A toy climbing car has two of these chassis halves, hinged on a centre shaft; 200,000 a year. Datum: shaft axis and car's mid-plane; x runs toward the axle, z up, y across.
- Hinge brackets at x 6.4, y ±19: sockets 6.48 x 5.48 mm, open upward from z 12 to 16, each with a 3 x 8 tapping screw from below.
- Axle at x 80.7, z 17, in two brass eyelets (barrel 4 mm, 3.5 long, flange 5.5). Hubs outside them start at y ±27.
- A 3 x 16 mm rivet at x 5.6, z 31.5, pushed in and out by thumb, pins the half to a 6 mm thick arc blade (radii 27.6 to 36.4), which dips to 49 degrees forward of upright.
- On one half: an AA holder at x 37.5 and a slide switch at x 59.3 (screws 19 apart) on top; a gearbox with its motor below z 14, from x -15 to 44, its walls within y ±14.7.
- A chain runs at y -35; the other side may help on step edges.
- Load: 25 N up at the axle, 64 N at the rivet.

The 25 N at the axle becomes about 2 N m at the hinge, so this is a small bridge that must also stay clear of a gearbox. I mould it in ABS as a 1.6 mm deck between rails 10 mm deep, open below. Ribs 2 mm thick lead the moment from the bracket posts into the rails.

Under the deck each post is a 6.4 x 5.4 mm pilot that fills its socket and resists turning both ways. Two lugs, 6.4 mm apart at their inner faces, straddle the blade. Each stands on two buttresses over a window, through which the mould's core forms its underside. A deck window lets the blade dip through.

Side pins form the rivet holes and axle seats. The rivet holes are hexagonal, 3.1 mm across, with three short crush ribs that grip the shank lightly enough for a thumb. Six ribs centre each eyelet. The rail away from the chain carries five teeth, 4.5 mm deep, to catch a step's edge.

CAD program (build123d, mm):

```python
"""Frame."""

from math import acos, atan2, cos, degrees, radians, sin, sqrt, tan
from build123d import *

DRAFT, BORE_DRAFT = 0.75, 0.5
LEAN = tan(radians(DRAFT))
LEAD_IN = 0.3
WALL_COVE, COVE, SHUT_OFF = 0.8, 0.5, 5
SHUT_LEAN = tan(radians(SHUT_OFF))
PITCH = 8.25
STRAND_LINKS = 10
SPAN = STRAND_LINKS * PITCH
CRUSH_RIB_D = 0.5
CRUSH_NOSE = 0.6
EYELET_L = 3.5
EYELET_FLANGE = 0.3
EYELET_SEAT, EYELET_GRIP, EYELET_RIB_L = 4.1, 3.93, 2.3
FRAME_START, FRAME_END, FRAME_HALF_W, RAIL = 1, 92, 26.5, 1.9
DECK_TOP, DECK, RAIL_BOTTOM, AXLE_H = 22, 1.6, 12, 17
AXLE_S = sqrt(SPAN**2 - AXLE_H**2)
RAIL_IN = FRAME_HALF_W - RAIL
SHOULDER_R, CORNER_R, RAMP_R, TROUGH_R = 1.1, 1.6, 3, 2
SHOULDER, LEDGE_Y = DECK_TOP - SHOULDER_R, RAIL_IN - 0.6
WELL_START, WELL_END, WELL_FLOOR = 3, 11.3, 19.9
BEAM_END, BEAM_BOTTOM, WEB, WEB_BOTTOM, CROSS_WEB_BOTTOM = 15, 18.4, 2, 16.2, 15
RAMP_START, TROUGH_START, LIP_START, LIP_END, LIP_TOP = 64.5, 73.5, 85, 90.6, 20.5
SAW_START, SAW_PITCH, SAW_TEETH, SAW_H = 37, 4.8, 5, 4.5
SAW_TOOTH = [(0.3, 0, 0), (3.1, SAW_H, 0.5), (4.2, SAW_H, 0.5), (4.5, 0, 0)]
AXLE_BOSS_R, AXLE_BOSS_Y, LIP_RIB_PITCH, RIB, RIB_H = 3.5, 22, 12, 1.1, 2.4
POST_S, POST_Y, POST_D, POST_TOP, POST_CROWN = 6.4, 19, 5.4, 26.8, 0.7
POST_L, POST_W, POST_BOTTOM, POST_CORNER = 6.4, 5.4, 12, 0.6
LUG_IN, LUG, LUG_R, LUG_FOOT, LUG_EDGE_R = 3.2, 2.3, 4.3, 13.2, 0.6
BUTTRESS, LUG_WINDOW_TOP, LUG_WINDOW_Y, FORK_WEB_TOP = 2, 24, 15, 25.5
BUTTRESSES = [(FRAME_START + 0.2, 27, 17), (WELL_END - BUTTRESS + 0.2, 25.5, 16)]
HOLDER_S, CROSS_BOSS_Y, CROSS_BOSS_D, CROSS_BOSS_BOTTOM = 37.5, 15, 5.4, 14.8
SWITCH_S, SWITCH_SCREW_Y, SMALL_BOSS_D = 59.3, 9.5, 4.6
POCKET_START, POCKET_HALF_W, POCKET_END, POCKET_FLOOR = 55, 7.4, 63.4, 13.6
EAR_BOSS_S, EAR_BOSS_Y, STOP_TAB_Y, STOP_TAB_H = 53, 10.3, 21, 2.8
BLADE_WINDOW = [(15.6, -10), (15.6, 10), (31.5, 3.5), (31.5, -3.5)]
LEAD_WINDOW = [(15.6, 17.2), (15.6, LEDGE_Y), (29, LEDGE_Y), (29, 12.6)]
MIDDLE_WINDOW = [(41.5, -13), (41.5, 13), (45, 13), (51, 6.4), (POCKET_START, 6.4), (POCKET_START, -6.4), (51, -6.4), (45, -13)]
SIDE_WINDOW = [(48, LEDGE_Y), (48, 19), (54, 13.5), (65, 13.5), (73, 21), (73, LEDGE_Y)]
NOSE_WINDOW = [(67.5, -6.5), (67.5, 6.5), (76, 15), (76, -15)]
SCREW_PILOT = 2.4
SMALL_PILOT = 1.8
HOLDER_PILOT = 2
ADJUSTER_R = 32
LUG_ANGLE = 10
LUG_S, LUG_H = ADJUSTER_R * sin(radians(LUG_ANGLE)), ADJUSTER_R * cos(radians(LUG_ANGLE))
RIVET_HOLE = 3.1
RIVET_GRIP, RIVET_RIB_L = 2.74, 0.6
HOLDER_W = 17


def polar(r, angle):
    return r * cos(radians(angle)), r * sin(radians(angle))


def rod(d, z0, z1, at=(0, 0), taper=0):
    """A round from z0 to z1 that narrows by taper on its way."""
    with BuildPart(mode=Mode.PRIVATE) as p:
        with BuildSketch(Plane.XZ):
            Polygon((0, z0), (d / 2, z0), (d / 2 - abs(z1 - z0) * tan(radians(taper)), z1), (0, z1), align=None)
        revolve(axis=Axis.Z)
    return Pos(*at) * p.part


def cored_hole(d, mouth, end, at=(0, 0)):
    """A drafted hole that has narrowed to d at its end."""
    return rod(d, end, mouth, at, -BORE_DRAFT)


def profile(points):
    """The polygon through (x, y) or (x, y, radius) corners."""
    corners = [(*p, 0)[:3] for p in points]
    face = Face(Wire.make_polygon([(x, y) for x, y, _ in corners]))
    for x, y, radius in corners:
        if radius:
            face = face.fillet_2d(radius, [face.vertices().sort_by_distance((x, y))[0]])
    return face


def prism(points, plane, start, end):
    """The profile on a plane, from start to end along the plane's normal."""
    return Solid.extrude(plane.offset(start) * profile(points), plane.z_dir * (end - start))


def sector(points, start, arc):
    """The section (r, z) turned about Z through an arc that begins at the angle start."""
    return Solid.revolve(Rot(0, 0, start) * (Plane.XZ * profile(points)), arc, Axis.Z)


def coved_side(half, root, end, draft):
    """One side of a rib or boss that hangs from the face at root, from its end up into the wall."""
    foot = half + COVE + 0.1
    return [(half - (root - end) * tan(radians(draft)), end, 0), (half, root + 0.02, COVE), (foot, root + 0.02, 0), (foot, root + 0.2, 0)]


def rib_under(a, b, width, root, end):
    """A drafted rib from a to b with a cove on each side."""
    run, side = Vector(b) - Vector(a), coved_side(width / 2, root, end, BORE_DRAFT)
    return prism(side + [(-x, z, r) for x, z, r in side[::-1]], Plane(a, x_dir=Vector(0, 0, 1).cross(run), z_dir=run), 0, run.length)


def both_sides(shape):
    return [shape, shape.mirror(Plane.XZ)]


def crush_ribs(bore, count, start, end):
    """Ribs round Z that stand in to the bore from start to end, where a nose leads in."""
    r, nose = CRUSH_RIB_D / 2, CRUSH_NOSE if end > start else -CRUSH_NOSE
    rib = sector([(0, start), (r, start), (r, end), (r / 3, end + nose), (0, end + nose)], 0, 360)
    return [Rot(0, 0, 90 + 360 * k / count) * Pos(bore / 2 + r, 0) * rib for k in range(count)]


def eyelet_seat(face, end, at):
    """The seat along Y through the point (x, z), from the flange's face in to its end."""
    barrel = face - EYELET_L + EYELET_FLANGE
    with BuildPart(mode=Mode.PRIVATE) as p:
        add(rod(EYELET_SEAT, end, face + 1))
        add(crush_ribs(EYELET_GRIP, 6, end, barrel + EYELET_RIB_L), mode=Mode.SUBTRACT)
    return Pos(at[0], 0, at[1]) * Rot(-90, 0, 0) * p.part


def over_deck(half_w):
    """The well round the posts and the trough round the axle, so far to each side."""
    trough, above = RAIL_BOTTOM + DECK, DECK_TOP + 1
    well = [(WELL_START, above), (WELL_START, WELL_FLOOR), (WELL_END, WELL_FLOOR), (WELL_END, above)]
    dip = [(RAMP_START - RAMP_R, above), (RAMP_START - RAMP_R, DECK_TOP), (RAMP_START, DECK_TOP, RAMP_R), (TROUGH_START, trough, TROUGH_R), (LIP_START, trough, TROUGH_R),
           (LIP_END - DECK, LIP_TOP, WALL_COVE), (LIP_END, LIP_TOP), (LIP_END, above)]
    return [prism(section, Plane.XZ, -half_w, half_w) for section in (well, dip)]


def under_deck(half_w):
    under, end = DECK_TOP - DECK, FRAME_END + 1
    return prism([(0, 0), (0, BEAM_BOTTOM), (BEAM_END, BEAM_BOTTOM), (BEAM_END, under, COVE), (RAMP_START - 0.6, under, RAMP_R - DECK), (TROUGH_START - 0.6, RAIL_BOTTOM, TROUGH_R + DECK),
                  (LIP_START + 1, RAIL_BOTTOM, TROUGH_R + DECK), (LIP_END, LIP_TOP - 0.6), (LIP_END, DECK_TOP + 1), (end, DECK_TOP + 1), (end, 0)], Plane.XZ, -half_w, half_w)


def between_rails(opens):
    """The room between the rails, drafted so that it opens upward (1) or downward (-1)."""
    low, high = RAIL_IN - opens * LEAN * DECK_TOP, RAIL_IN + opens * LEAN
    return prism([(-low, 0), (low, 0), (high, DECK_TOP + 1), (-high, DECK_TOP + 1)], Plane.YZ, 0, FRAME_END + 1)


def saw_teeth():
    """The teeth under the rail at +Y."""
    teeth = [(SAW_START + k * SAW_PITCH + s, RAIL_BOTTOM - h, r) for k in range(SAW_TEETH) for s, h, r in SAW_TOOTH]
    rail = [(RAIL_IN, DECK_TOP), (RAIL_IN + LEAN * DECK_TOP, 0), (FRAME_HALF_W - LEAN * SHOULDER, 0), (FRAME_HALF_W, SHOULDER)]
    return prism([(teeth[0][0], RAIL_BOTTOM + 1), *teeth, (teeth[-1][0], RAIL_BOTTOM + 1)], Plane.XZ, -30, 0) & prism(rail, Plane.YZ, 0, FRAME_END)


def rivet_lug():
    """One cheek of the fork that takes the adjuster blade, with its buttresses."""
    foot, top = WELL_FLOOR - 0.2, LUG_H + LUG_R + 1
    lean = LEAN * (top - foot)
    with BuildPart(mode=Mode.PRIVATE) as p:
        with BuildSketch(Plane.XZ):
            with BuildLine():
                centre, toe = Vector(LUG_S, LUG_H), Vector(LUG_FOOT, foot)
                touch = degrees(atan2(foot - LUG_H, LUG_FOOT - LUG_S) + acos(LUG_R / (toe - centre).length))
                rear, front = centre + polar(LUG_R, 180 - DRAFT), centre + polar(LUG_R, touch)
                Polyline(rear, (rear.X - LEAN * (rear.Y - foot), foot), toe, front)
                ThreePointArc(front, (LUG_S, LUG_H + LUG_R), rear)
            make_face()
        extrude(amount=-10)
        add(prism([(LUG_IN, foot), (LUG_IN + LUG, foot), (LUG_IN + LUG - lean, top), (LUG_IN + lean, top)], Plane.YZ, 0, 20), mode=Mode.INTERSECT)
        fillet(p.faces().sort_by(Axis.Y)[-1].edges().filter_by(lambda e: e.center().Z > foot + 1), LUG_EDGE_R)
        for s, high, y in BUTTRESSES:
            slope = prism([(LUG_IN + 1, foot), (y, foot), (LUG_IN + LUG - 0.5, high), (LUG_IN + 1, high)], Plane.YZ, 0, 20)
            add(slope & prism([(s, foot), (s + BUTTRESS, foot), (s + BUTTRESS - lean, top), (s + lean, top)], Plane.XZ, -20, 0))
    return p.part


def fork_web():
    """Joins the two rear buttresses under the blade"""
    (s, high, _), foot, y = BUTTRESSES[0], WELL_FLOOR - 0.2, LUG_IN + 1
    lean = LEAN * (high - foot)
    saddle = prism([(-y, foot), (y, foot), (y, high), (LUG_IN - 1, FORK_WEB_TOP, 2), (1 - LUG_IN, FORK_WEB_TOP, 2), (-y, high)], Plane.YZ, 0, BEAM_END)
    return saddle & prism([(s, foot), (s + BUTTRESS, foot), (s + BUTTRESS - lean, high), (s + lean, high)], Plane.XZ, -y, y)


def lug_window():
    """The opening in the well's floor, which rises under the lug at +Y with leaning sides."""
    (rear, *_), (front, *_) = BUTTRESSES
    x0, x1, inner, outer = rear + BUTTRESS + 0.2, front - 0.2, LUG_IN - 0.1, LUG_IN + LUG + 0.1
    lean, low = (LUG_WINDOW_TOP - WELL_FLOOR) * SHUT_LEAN, BEAM_BOTTOM - 0.1
    section = [(inner - lean, low), (LUG_WINDOW_Y, low), (LUG_WINDOW_Y, WELL_FLOOR), (outer + lean, WELL_FLOOR), (outer, LUG_WINDOW_TOP), (inner, LUG_WINDOW_TOP), (inner - lean, WELL_FLOOR)]
    along = [(x0, low), (x1, low), (x1, WELL_FLOOR), (x1 - lean, LUG_WINDOW_TOP), (x0 + lean, LUG_WINDOW_TOP), (x0, WELL_FLOOR)]
    return prism(section, Plane.YZ, 0, FRAME_END) & prism(along, Plane.XZ, -FRAME_HALF_W, 0)


def rivet_hole(start, end, ribs=3):
    """The hexagonal hole along Y through the lug at +Y, with the crush ribs at its inner end."""
    with BuildPart(mode=Mode.PRIVATE) as p:
        with BuildSketch(Plane.XY.offset(start)):
            RegularPolygon(RIVET_HOLE / 2, 6, major_radius=False)
        extrude(amount=end - start)
        if ribs:
            add(crush_ribs(RIVET_GRIP, ribs, LUG_IN, LUG_IN + RIVET_RIB_L), mode=Mode.SUBTRACT)
    return Pos(LUG_S, 0, LUG_H) * Rot(-90, 0, 0) * Rot(0, 0, 30) * p.part


def post_shape(play, top):
    """The rectangular pilot about Y = 0, drafted upward from its end; with play it is the bracket's socket."""
    with BuildPart(mode=Mode.PRIVATE) as p:
        with BuildSketch(Plane.XY.offset(POST_BOTTOM)):
            with Locations((POST_S, 0)):
                RectangleRounded(POST_L + 2 * play, POST_W + 2 * play, POST_CORNER)
        extrude(amount=top - POST_BOTTOM, taper=-BORE_DRAFT)
    return p.part


def switch_box():
    """The box under the switch pad, and the pocket in it; their open end leans."""
    ahead = prism([(POCKET_START - (DECK_TOP - RAIL_BOTTOM) * SHUT_LEAN, DECK_TOP), (POCKET_START, RAIL_BOTTOM), (FRAME_END, RAIL_BOTTOM), (FRAME_END, DECK_TOP)], Plane.XZ, -FRAME_HALF_W, FRAME_HALF_W)
    shapes = []
    for wall, top, bottom in ((DECK, DECK_TOP - DECK, RAIL_BOTTOM), (0, DECK_TOP, POCKET_FLOOR)):
        with BuildPart(mode=Mode.PRIVATE) as p:
            with BuildSketch(Plane.XY.offset(top)):
                with Locations((POCKET_END + wall, 0)):
                    RectangleRounded(POCKET_END - HOLDER_S, 2 * (POCKET_HALF_W + wall), 0.7 + wall / 2, align=(Align.MAX, Align.CENTER))
            extrude(amount=bottom - top, taper=DRAFT)
            fillet(p.edges().group_by(Axis.Z)[0], COVE + wall / 3)
            add(ahead, mode=Mode.INTERSECT)
        shapes.append(p.part)
    return shapes


under, trough = DECK_TOP - DECK, RAIL_BOTTOM + DECK
with BuildPart() as p:
    # Blank with rounded shoulders, drafted downward from them
    with BuildSketch(Plane.XY.offset(SHOULDER)) as plan:
        with Locations((FRAME_START, 0)):
            RectangleRounded(FRAME_END - FRAME_START, 2 * FRAME_HALF_W, CORNER_R, align=(Align.MIN, Align.CENTER))
    extrude(amount=SHOULDER_R)
    fillet(p.edges().group_by(Axis.Z)[-1], SHOULDER_R - 0.05)
    extrude(plan.sketch, amount=RAIL_BOTTOM - SHOULDER, taper=DRAFT)
    add(prism([(FRAME_END - 4, RAIL_BOTTOM), (FRAME_END, RAIL_BOTTOM), (FRAME_END, AXLE_H - 0.7)], Plane.XZ, -30, 30), mode=Mode.SUBTRACT)

    # Well, trough and underside, which leave the deck between two rails
    well, dip = [room & between_rails(1) for room in over_deck(FRAME_HALF_W)]
    dip = dip.fillet(COVE, [e for e in dip.edges() if abs(e.center().Y) > LEDGE_Y and e.bounding_box().max.Z < DECK_TOP + 0.1])
    add([well, dip, under_deck(FRAME_HALF_W) & between_rails(-1)], mode=Mode.SUBTRACT)
    middle = RAIL_IN + RIB / 2
    add(both_sides(rib_under((BEAM_END - 1, middle), (RAMP_START - RAMP_R / 2, middle), RIB - 0.1, under, under - 1)))
    # Only the rail without a chain has saw teeth, which catch on a step's edge
    add(saw_teeth())

    # Windows and lugs
    with BuildSketch() as windows:
        for corners in (BLADE_WINDOW, LEAD_WINDOW, MIDDLE_WINDOW, SIDE_WINDOW, NOSE_WINDOW):
            Polygon(*corners[::-1], align=None)
        fillet([v for v in windows.vertices() if abs(v.X - POCKET_START) > 0.1], 1.6)
        with Locations((AXLE_S, AXLE_BOSS_Y - 0.9)):
            Rectangle(2 * AXLE_BOSS_R + 1, 1.6)
        mirror(about=Plane.XZ)
    extrude(amount=DECK_TOP, mode=Mode.SUBTRACT)
    add([*both_sides(rivet_lug()), fork_web()])
    add(both_sides(lug_window()), mode=Mode.SUBTRACT)

    # Axle bosses, and ribs behind the lip
    with BuildSketch(Plane.XZ.offset(-RAIL_IN - 0.5)):
        with BuildLine():
            left, right = (AXLE_S - AXLE_BOSS_R + 0.1, AXLE_H), (AXLE_S + AXLE_BOSS_R - 0.1, AXLE_H)
            Polyline(left, (AXLE_S - AXLE_BOSS_R, trough), (AXLE_S + AXLE_BOSS_R, trough), right)
            ThreePointArc(right, (AXLE_S, AXLE_H + AXLE_BOSS_R - 0.1), left)
        make_face()
    boss = extrude(amount=3.5, mode=Mode.PRIVATE) & prism([(AXLE_BOSS_Y, trough), (30, trough), (30, DECK_TOP), (AXLE_BOSS_Y + 0.12, DECK_TOP)], Plane.YZ, 0, FRAME_END)
    add(both_sides(boss))
    for k in (-1, 0, 1):
        add(prism([(LIP_START - 2, trough), (LIP_START, trough - 0.3), (LIP_END - 2.6, LIP_TOP - 2.2)], Plane.XZ, k * LIP_RIB_PITCH - RIB / 2, k * LIP_RIB_PITCH + RIB / 2))

    # Ribs under the deck
    rear_web, front_web, cross_web = POST_S - POST_L / 2 + WEB / 2 + 0.1, POST_S + POST_L / 2 - WEB / 2 - 0.1, BEAM_END - WEB / 2 - 0.1
    for a, b, width, root, bottom in (
        ((HOLDER_S, 0), (HOLDER_S, RAIL_IN + 0.5), RIB, under, under - RIB_H),
        ((HOLDER_S + 2.5, RAIL_IN + 0.4), (EAR_BOSS_S, EAR_BOSS_Y), RIB, under, under - RIB_H),
        ((cross_web, 12.2), (HOLDER_S, 4), WEB, under, WEB_BOTTOM + 0.1),
        ((cross_web, 0), (cross_web, RAIL_IN + 0.5), WEB, under, CROSS_WEB_BOTTOM),
        ((POST_S, POST_Y - 1.4), (cross_web, POST_Y - 1.4), WEB, BEAM_BOTTOM, WEB_BOTTOM + 0.1),
        ((rear_web, POST_Y), (rear_web, RAIL_IN + 0.5), WEB, BEAM_BOTTOM, WEB_BOTTOM),
        ((front_web, POST_Y), (front_web, RAIL_IN + 0.5), WEB, BEAM_BOTTOM, WEB_BOTTOM),
    ):
        add(both_sides(rib_under(a, b, width, root, bottom)))

    # Switch pocket, stops of the holder, posts and screw bosses
    box, pocket = switch_box()
    add(box)
    add(pocket, mode=Mode.SUBTRACT)
    with BuildSketch(Plane.XY.offset(DECK_TOP)):
        with Locations(*[(HOLDER_S + HOLDER_W / 2 + 0.8, k * STOP_TAB_Y) for k in (-1, 1)]):
            Rectangle(1.3, 4)
    extrude(amount=STOP_TAB_H)
    bosses = [(CROSS_BOSS_D, HOLDER_PILOT, CROSS_BOSS_BOTTOM, (HOLDER_S, k * CROSS_BOSS_Y)) for k in (-1, 0, 1)]
    for k in (-1, 1):
        post = (POST_S, k * POST_Y)
        crown = POST_TOP - POST_CROWN
        add(Pos(*post) * sector([(0, WELL_FLOOR), (POST_D / 2, WELL_FLOOR), (POST_D / 2 - LEAN * (crown - WELL_FLOOR), crown, 0.6), (0, POST_TOP)], 0, 360))
        pilot = Pos(0, k * POST_Y) * post_shape(0, BEAM_BOTTOM)
        add(pilot.chamfer(LEAD_IN, None, pilot.edges().group_by(Axis.Z)[0]))
        add(cored_hole(SCREW_PILOT, POST_BOTTOM, POST_TOP - 2, post), mode=Mode.SUBTRACT)
        bosses += [(SMALL_BOSS_D, SMALL_PILOT, CROSS_BOSS_BOTTOM, (SWITCH_S, k * SWITCH_SCREW_Y)), (SMALL_BOSS_D, SMALL_PILOT, RAIL_BOTTOM, (EAR_BOSS_S, k * EAR_BOSS_Y))]
    add([rod(d, under, bottom, at, DRAFT) - pocket for d, _, bottom, at in bosses])
    add([cored_hole(pilot, RAIL_BOTTOM, DECK_TOP, at) for _, pilot, _, at in bosses], mode=Mode.SUBTRACT)

    # Seats of the eyelets, and the rivet's holes
    add(both_sides(eyelet_seat(FRAME_HALF_W, AXLE_BOSS_Y, (AXLE_S, AXLE_H))), mode=Mode.SUBTRACT)
    add(both_sides(rivet_hole(LUG_IN, LUG_IN + LUG)), mode=Mode.SUBTRACT)

result = p.part
```
